A line of light runs round a delivery robot under the roof's edge, and this part is the white stretch across one end. With zero at mid-width on the top edge of the band below, that edge is 3 mm thick and bowed to a radius of about 1,130 mm, the roof hangs 13 mm above, and coloured indicators take over 160 mm to either side. An LED tape 8 mm high and 1.5 mm thick shines outward from behind, strip and tape together have 14 mm of depth before they meet the panel's fixings, and the spots of the LEDs should blur into a line in sun, rain and frost. Yearly need: 400.

Seen from above the strip is a shallow arc, and its section is a plain rectangle. It can therefore be laser-cut from flat sheet whose thickness becomes the strip's height, with no mould and no bending. Diffusing acrylic suits the laser, which leaves a smooth edge, and it stands the weather.

The sheet is 12 mm thick, which fills the 13 mm under the roof and leaves room for the bond to the band. Cast acrylic sold as 12 mm may be up to 1.6 mm thicker, and at 13.6 mm it would not go under the roof, so the order must limit the sheet to 12.5 mm. The strip is 10 mm deep from back to front: with the tape that makes 11.5 of the 14 mm, and the light has 10 mm of diffusing material in which to spread.

The outer face has a radius of 1,130 mm, like the band, and the inner one 1,120 mm, so the depth is even and the tape lies flat against the back. The ends are cut straight at ±160 mm to meet the indicators.

The part in build123d (millimetres):

```python
"""End light strip.

x = 0 is mid-width and z = 0 the underside, which is bonded to the band.
y = 0 is the middle of the robot, 344 mm behind the strip's outer face.
"""

from build123d import *

HALF_WIDTH, HALF_LENGTH = 268, 364
FLANK_BOW, END_BOW, CORNER = 6000, 1150, 52
STRIP_HEIGHT, STRIP_INSET, STRIP_DEPTH, INDICATOR_X = 12, 20, 10, 160
CUT, KEEP = Mode.SUBTRACT, Mode.INTERSECT
FAR = 900


def pad(wide, high, start, end, at=((0, 0),), radius=0, on=Plane.XY, mode=Mode.ADD):
    with BuildSketch(on.offset(start)) as sketch:
        with Locations(*at):
            if radius == high / 2:
                SlotOverall(wide, high)
            elif radius:
                RectangleRounded(wide, high, radius)
            else:
                Rectangle(wide, high)
    extrude(sketch.sketch, end - start, dir=on.z_dir, mode=mode)


def block(xs, ys, zs, radius=0, mode=Mode.ADD):
    pad(abs(xs[1] - xs[0]), abs(ys[1] - ys[0]), *zs, [(sum(xs) / 2, sum(ys) / 2)], radius, mode=mode)


def plan(inset, z):
    """The body from above: bowed ends and flanks, round corners."""
    with BuildSketch(Plane.XY.offset(z)) as sketch:
        Rectangle(FAR, FAR)
        for side in (-1, 1):
            with Locations((side * (FLANK_BOW - HALF_WIDTH), 0)):
                Circle(FLANK_BOW - inset, mode=KEEP)
            with Locations((0, side * (END_BOW - HALF_LENGTH))):
                Circle(END_BOW - inset, mode=KEEP)
        fillet([v for v in sketch.vertices() if abs(v.Y) > 1], CORNER - inset)
    return sketch.sketch


xs = (-INDICATOR_X, INDICATOR_X)
ys = (-FAR, 0)

with BuildPart() as part:
    extrude(plan(STRIP_INSET, 0), STRIP_HEIGHT)
    extrude(plan(STRIP_INSET + STRIP_DEPTH, 0), STRIP_HEIGHT, mode=CUT)
    block(xs, ys, (0, STRIP_HEIGHT), mode=KEEP)

result = part.part
```
